- End stop for the carriage of a linear axis; two work side by side at each end.
- It sits in a blind hole in an aluminium face: 9 mm across, 7 mm deep, widened to 10 mm between 4 and 6.5 mm down.
- The carriage's flat skirt, 6.5 mm thick, meets it squarely.
- Each takes half of 1,800 N when the drive pushes against the stop, and half of a 167 kg carriage and load arriving at 0.1 m/s, about 0.4 J.
- Every millimetre it stands out costs travel.
- Grease, dust, 10 to 50 °C. It must be replaceable by hand.
- 3,200 a year.

Grease rules out natural rubber, so I take nitrile. With only a 9 mm hole, 900 N puts 900 / 63.6 = 14 MPa on the stem and more on the head, where the skirt is narrower. That calls for a hard grade, 90 Shore A.

The stem fills the hole, so the rubber cannot spread there and has to bulge outside, where there is room. It stands 3.5 mm proud. I expect about 1.3 mm of give under the drive's thrust, to be tested. The head tapers to 8 mm with a rounded edge, which leaves space for the bulge.

A bead of 9.8 mm, 5 mm down, springs into the widened part of the hole. It needs no glue, and a worn buffer pulls out. Compression moulding suits so small a plug, and the mould parts on the bead's crest, so the flash lies where nothing seals or strikes.

CAD program (CadQuery, mm):

```python
"""Buffer. 90 Shore A. Its stem fills the hole, so that it bulges outside; the bead springs into an undercut of the housing."""

import cadquery as cq

BUFFER_D = 9
BUFFER_OUT = 3.5
BUFFER_IN, BEAD_D, BEAD_DEPTH = 7, 9.8, 5

r, bead = BUFFER_D / 2, BEAD_D / 2
buffer = (
    cq.Workplane("XZ")
    .polyline([(0, -BUFFER_IN), (r - 0.5, -BUFFER_IN), (bead, -BEAD_DEPTH), (bead, 0.3 - BEAD_DEPTH),
               (r, 0.3 - BEAD_DEPTH + bead - r), (r, 0), (r - 0.5, BUFFER_OUT), (0, BUFFER_OUT)])
    .close()
    .revolve(360, (0, 0, 0), (0, 1, 0))
    .faces(">Z").edges().fillet(1)
)

result = buffer
```
